The head of our solar tracker turns on a fixed vertical pin, which I'd like you to design. Heights are in mm above the pan's seat.

- **Pan:** flat seat 96 mm across with a 36 mm recess, 3.5 deep. Six countersunk M8 screws come up through it on a 74 mm circle.
- **Shaft seal:** for a 50 mm shaft, at 9 to 17.
- **Bearings:** two 6008 (bore 40) at 18 to 33 and 53 to 68, with a loose spacer between them.
- **Worm wheel:** bore 30, at 68 to 98, held against turning by two opposite keys, 8 x 7 x 25.
- **Locknut:** M25 x 1.5, 9 wide, on top of the wheel.

The turning head comes down to 9 mm above the seat.

Wind and the panel's weight tip the head with 300 N m at the bearings. The wheel passes on up to 165 N m. Two people carry the tracker, so save weight. Yearly need: 2,000.

This pin takes the whole tipping moment and the yaw torque into the pan. It is C45, upset forged and then turned: cut from 92 mm bar, a part of about 1 kg would start as nearly 6 kg.

The 92 mm flange is 8 mm thick, which leaves 1 mm under the turning head, and is tapped for the six M8 screws. A 36 mm pilot centres it.

Above the flange the diameters step down from 50 to 40, 30 and 25 mm, so bearings, spacer and wheel slide on from the top and the locknut clamps them against the 50 mm shoulder.

A 25 mm bore from below saves about 0.24 kg. At the lower bearing 300 N m on 5.3 cm³ still gives only 57 MPa. The bore ends below the 30 mm wheel seat, which the keyways already weaken.

Each key carries 165 / (2 x 0.015) = 5,500 N. On 17 x 3.4 mm of keyway wall that is 95 MPa.

The model, in OpenSCAD:

```openscad
// Kingpin.

$fn = 192;

HEAD_Z = 208;  // underside of the turning housing
CENTRE_HOLE_D = 4;
HUB_Z = 95;
HUB_PAD = 82;
PAN_Z = HUB_Z + HUB_PAD;
PAN_SEAT = 8;
PILOT_D = 36;  // centres the kingpin in the pan
PILOT_LENGTH = 3;
YAW_BEARING = [40, 68, 15];  // 6008
YAW_BEARINGS_Z = [-5, 30];
YAW_SEAL = [50, YAW_BEARING[1], 8];
FLANGE_D = 92;
FLANGE_THICK = 8;
FLANGE_CIRCLE = 74;
FLANGE_SCREWS = 6;
KINGPIN_BORE = 25;
KINGPIN_BORE_END = 58;
WHEEL_BORE = 30;
LOCKNUT_THREAD = 25;
LOCKNUT_WIDTH = 9;
WHEEL_KEY = [8, 7, 25];  // two of DIN 6885 A
WHEEL_KEYWAYS = [4, 3.3];  // their depths in shaft and hub
WHEEL_FACE = 16;
WHEEL_HUB = 14;
WORM_Z = 53;
SLIDE_FIT = 0.01;

KINGPIN_Z = PAN_Z + PAN_SEAT - HEAD_Z;
LOCKNUT_Z = WORM_Z + WHEEL_FACE / 2 + WHEEL_HUB;
WHEEL_KEY_Z = WORM_Z - WHEEL_FACE / 2 + 0.5 + WHEEL_KEY[2] / 2;

nut = LOCKNUT_Z - KINGPIN_Z;
tip = nut + LOCKNUT_WIDTH + 1.5;
land_fillet = 2;
eps = 0.1;

// Radius and height from the tip down: thread and its relief, wheel seat, two journals, and the seal's land with its lead-in.
function kingpin_stem() =
    let (
        lower = YAW_BEARINGS_Z[0] - KINGPIN_Z,
        upper = YAW_BEARINGS_Z[1] - KINGPIN_Z,
        seat = (YAW_BEARING[0] - SLIDE_FIT) / 2,
        width = YAW_BEARING[2],
        land = YAW_SEAL[0] / 2,
        bore = WHEEL_BORE / 2 - 0.01,
        thread = LOCKNUT_THREAD / 2
    )
    concat(
        [
            [thread - 1.2, tip], [thread, tip - 1.2], [thread, nut - 0.5],
            [thread - 1.15, nut - 0.5], [thread - 1.15, nut - 3],
            [bore - 0.5, nut - 3], [bore, nut - 3.5], [bore, upper + width - 0.5],
            [seat - 0.5, upper + width - 0.5], [seat, upper + width - 1.5], [seat, upper - 1],
            [seat - 0.25, upper - 2], [seat - 0.25, lower + width + 2],
            [seat, lower + width + 1], [seat, lower],
            [land - 0.7, lower], [land, lower - 2]
        ],
        [for (i = [0 : 16]) let (a = 180 + 90 * i / 16)
            [land + land_fillet * (1 + cos(a)), FLANGE_THICK + land_fillet * (1 + sin(a))]],
        [[FLANGE_D / 2, FLANGE_THICK]]
    );

// Radius and height from the flange's rim down to the end of the pilot.
function kingpin_base() =
    let (pilot = PILOT_D / 2 - 0.03)
    [
        [FLANGE_D / 2, 0.5], [FLANGE_D / 2 - 0.5, 0], [pilot, 0],
        [pilot, 0.5 - PILOT_LENGTH], [pilot - 0.5, -PILOT_LENGTH]
    ];

// The blind bore with its drill point, then the centre hole in the tip.
function kingpin_inside() =
    let (bore = KINGPIN_BORE / 2)
    [
        [bore, -PILOT_LENGTH], [bore, KINGPIN_BORE_END],
        [0, KINGPIN_BORE_END + bore * tan(20)],
        [0, tip - CENTRE_HOLE_D / 2 * tan(60)], [CENTRE_HOLE_D / 2, tip]
    ];

module key_outline(key, at = 0) {
    reach = (key[2] - key[0]) / 2;
    hull()
        for (end = [-reach, reach])
            translate([0, at + end])
                circle(d = key[0]);
}

difference() {
    rotate_extrude()
        polygon(concat(kingpin_stem(), kingpin_base(), kingpin_inside()));

    for (k = [0 : FLANGE_SCREWS - 1])
        rotate([0, 0, 360 / FLANGE_SCREWS * k])
            translate([FLANGE_CIRCLE / 2, 0, -eps])
                cylinder(d = 8, h = FLANGE_THICK + 2 * eps);

    for (side = [0, 1])
        mirror([side, 0, 0])
            translate([WHEEL_BORE / 2 - WHEEL_KEYWAYS[0], 0, 0])
                rotate([90, 0, 90])
                    linear_extrude(WHEEL_KEYWAYS[0] + eps)
                        key_outline(WHEEL_KEY, WHEEL_KEY_Z - KINGPIN_Z);
}
```
